Three of these in each truck, 30,000 a year, carry the drive out of a differential to a shaft that bends up to 22 degrees. The shaft ends in an 11 mm ball with a 3 mm cross pin, 16 mm long, and must push in and pull out endways at assembly. Taking the ball's centre as datum, the differential's centre lies 28 mm inward and the end of its bearing 8.9 mm inward. Beyond that, a 6.1 mm bore leads through an O-ring of 6 mm bore to a gear. That gear is driven by a 2 x 10 mm pin, 19 mm from the datum. The differential's cross shafts begin 26.5 mm inward. The worst torque is 5.2 N m, and sand reaches the open end.

The torque has to pass from a swinging pin to a 6 mm stem. I turn the piece from 16 mm bar in 42CrMo4, slot it, cross-drill it and harden it right through, because the shaft's pin rubs on the slot.

The 11.2 mm bore guides the 11 mm ball and leaves a 2.4 mm wall. The slot is 3.2 mm wide for the 3 mm pin. At 22 degrees the pin's ends swing 3 mm each way, and the slot runs from the open mouth to 6.2 mm behind the centre, so they stay inside it. It stops 0.5 mm above the cup's floor.

The cup's back stands 0.2 mm off the bearing. The stem ends 23 mm inward, short of the cross shafts. Its weakest section is at the 2.1 mm pin hole: 5,200 N mm over about 30 mm³ gives 175 MPa, which the hardened steel carries easily.

The model, in CadQuery:

```python
"""Output cup."""

import cadquery as cq

DIFF_END = 19.1
STEM_D = 6
STEM_END = 5
STEM_PIN = 9
CUP_D, CUP_BORE, CUP_MOUTH, CUP_SLOT, CUP_FLOOR, SLOT_SHORT = 16, 11.2, 5.5, 3.2, 6.7, 0.5
DRIVE_PIN_HOLE = 2.1
OUTPUT_CUP = 28

base = OUTPUT_CUP - DIFF_END - 0.2

stem = (
    cq.Workplane("XY", origin=(0, 0, STEM_END - OUTPUT_CUP))
    .circle(STEM_D / 2)
    .extrude(OUTPUT_CUP - STEM_END - base)
    .faces("<Z")
    .chamfer(0.4)
)

# Slotted for a dogbone's pin
slot = cq.Workplane("XY", origin=(0, 0, CUP_MOUTH)).box(
    CUP_D + 2, CUP_SLOT, 2 * (CUP_MOUTH + CUP_FLOOR - SLOT_SHORT)
)
cup = (
    cq.Workplane("XY", origin=(0, 0, -base))
    .circle(CUP_D / 2)
    .extrude(base + CUP_MOUTH)
    .union(stem)
    .cut(cq.Workplane("XY", origin=(0, 0, -CUP_FLOOR)).circle(CUP_BORE / 2).extrude(CUP_FLOOR + CUP_MOUTH))
    .cut(slot)
)

drive_pin = (
    cq.Workplane("YZ", origin=(0, 0, STEM_PIN - OUTPUT_CUP))
    .circle(DRIVE_PIN_HOLE / 2)
    .extrude(4, both=True)
)

result = cup.cut(drive_pin)
```
